Design the front panel on which the operator of a heat press reads and sets time and temperature. Take as datum a point on its centre line, with u to the side and v up the face. The display's 77 x 47 mm lens is centred at v = 5. Four 8 mm key caps stand at v = -30, at u = -21, 1, 23 and 45. The board behind is held at u = ±55, v = ±34 by round 4.2 mm standoffs. A standard 22 mm emergency button, struck by hand, sits at u = 30, v = -83. The panel closes a housing 172.6 mm wide inside, is welded to it and, below v = -98, reaches down between two column plates 156 mm apart. Yearly need: 400.

Everything on this panel is a hole in a flat face, so it is laser-cut from 2 mm DC01, with one fold and a powder coat. The standoff holes are drilled to 4.2 mm, the size for self-clinching M3 standoffs. A plain round 4.2 mm standoff would have no interference there, and pressing the keys would work it loose. So the standoffs must have the clinching hexagonal head, pressed in flush from the front before the coat.

The display window is 78 x 48 mm, 0.5 mm clear all round the lens. The key holes are 9 mm, also 0.5 mm clear, so a cap does not stick if the board sits slightly off. The emergency button gets its standard 22.3 mm hole.

The outline has a step. Down to v = -98 it is 172.6 mm wide and fills the housing, to which its edges are welded before the coat. Below that it narrows to 155 mm and passes between the column plates with 0.5 mm a side, so no gap opens under the button. Along the top an 11 mm lip is turned forward by 23°, which stiffens the edge above the window.

The part in CadQuery (millimetres):

```python
"""Panel."""

import math

import cadquery as cq

SIDES = (-1, 1)


def corners(x, y):
    return [(i * x, j * y) for i in SIDES for j in SIDES]


FRAME_Y = 86
PLATE_T = 8
INNER_Y = FRAME_Y - PLATE_T
SHEET, FIT = 2, 0.3  # a folded part's room on each side, for coat, bend and weld
COVER_Y = FRAME_Y + FIT + SHEET
PANEL_TILT = 23
PANEL_V = (-120, 55)
PANEL_STEP = -98
PANEL_LIP = 11
WINDOW = (78, 48)
WINDOW_V = 5
KEY_D = 8
KEYS = [(-21 + 22 * k, -30) for k in range(4)]
STOP_AT = (30, -83)
STOP_HOLE = 22.3
BOARD_HOLES = corners(55, 34)


def bend_point(r, angle):
    """A point (y, z) of the lip's bend, at radius r and angle from the bend's start."""
    a = math.radians(angle)
    return PANEL_V[1] + r * math.sin(a), 2 * SHEET - r * math.cos(a)


wide, narrow = COVER_Y - SHEET, INNER_Y - 0.5

window = (
    cq.Workplane("XY")
    .center(0, WINDOW_V)
    .rect(*WINDOW)
    .extrude(SHEET)
    .edges("|Z")
    .fillet(1)
)

lip = (
    cq.Workplane("YZ")
    .moveTo(*bend_point(2 * SHEET, 0))
    .threePointArc(bend_point(2 * SHEET, PANEL_TILT / 2), bend_point(2 * SHEET, PANEL_TILT))
    .polarLine(PANEL_LIP, PANEL_TILT)
    .polarLine(SHEET, PANEL_TILT + 90)
    .lineTo(*bend_point(SHEET, PANEL_TILT))
    .threePointArc(bend_point(SHEET, PANEL_TILT / 2), bend_point(SHEET, 0))
    .close()
    .extrude(FRAME_Y - 3, both=True)
)

panel = (
    cq.Workplane("XY")
    .polyline(
        [
            (-narrow, PANEL_V[0]),
            (narrow, PANEL_V[0]),
            (narrow, PANEL_STEP),
            (wide, PANEL_STEP),
            (wide, PANEL_V[1]),
            (-wide, PANEL_V[1]),
            (-wide, PANEL_STEP),
            (-narrow, PANEL_STEP),
        ]
    )
    .close()
    .extrude(SHEET)
    .cut(window)
    .pushPoints(KEYS)
    .circle((KEY_D + 1) / 2)
    .cutBlind(SHEET)
    .pushPoints([STOP_AT])
    .circle(STOP_HOLE / 2)
    .cutBlind(SHEET)
    .pushPoints(BOARD_HOLES)
    .circle(4.2 / 2)
    .cutBlind(SHEET)
    .union(lip)
)

result = panel
```
